The boom of an engine hoist is a welded box. This is its side plate, two per boom, 4,000 a year.

Datum is the boom's pivot; forward and up are positive.
- Pivot: fit bolt with a 21 mm shank, 36 kN per side. A 50 mm square, 6 mm pad is welded on outside.
- Ram bolt: 23 mm shank at 420 forward, 25 down; 49 kN per side, shared with a 20 mm lug inside.
- Top plate: 8 mm thick, 82 wide, underside 85 up.
- Floor: 6 mm thick, underside 0.4 up.
- Belly: 6 mm plate, top face from 24 down at 475 forward to the floor's underside at 1,130, the boom's mouth.
- Bending of the whole box: 21 kNm at the ram bolt, falling to almost nothing at the mouth, its free end.
- Both sides' bolt holes must line up.

The plate works as the web of a box, so depth matters more than thickness. I use 6 mm S355, laser cut. It is 145 mm deep at the ram bolt and tapers to about 101 mm at the mouth, since the moment drops from 21 kNm to almost nothing there. Just ahead of the lug, with the top, floor and belly plates acting, the lower edge reaches about 200 MPa.

The top edge stands 2 mm above the top plate, which leaves a corner for the weld. The tail runs 60 mm behind the pivot, and its two corners are rounded to 10 mm.

Welding pulls plates out of place, so the bolt holes are not cut with the outline. They are drilled through the finished box in one line: 21.5 mm at the pivot and 23.5 mm at the ram, 0.5 mm over the shanks.

CAD program (CadQuery, mm):

```python
"""Boom side. The pivot is at the origin; forward is -Y and up is +Z."""

import cadquery as cq

PLATE = 6
HOLE_20 = 21.5
HOLE_22 = 23.5
BOOM_TAIL = 60
BOOM_L = 1130
BOOM_TOP = 95
BOOM_DEPTH = 152
ARM = 420
ARM_DROP = 25
LUG_FROM = 280
KEEL = 50
BELLY_FROM = 475
EXT = 76.2
EXT_UP = 45
FLOOR_UP = EXT_UP - EXT / 2 - 0.5 - PLATE


def boom_side_blank():
    return (
        cq.Workplane("YZ")
        .polyline([
            (BOOM_TAIL, BOOM_TOP),
            (-BOOM_L, BOOM_TOP),
            (-BOOM_L, FLOOR_UP - PLATE),
            (-BELLY_FROM, -KEEL),
            (-LUG_FROM, -KEEL),
            (BOOM_TAIL, BOOM_TOP - BOOM_DEPTH),
        ])
        .close()
        .extrude(PLATE / 2, both=True)
        .edges("|X")
        .edges(">Y")
        .fillet(10)
    )


result = (
    boom_side_blank()
    .moveTo(0, 0)
    .circle(HOLE_20 / 2)
    .moveTo(-ARM, -ARM_DROP)
    .circle(HOLE_22 / 2)
    .cutThruAll()
)
```
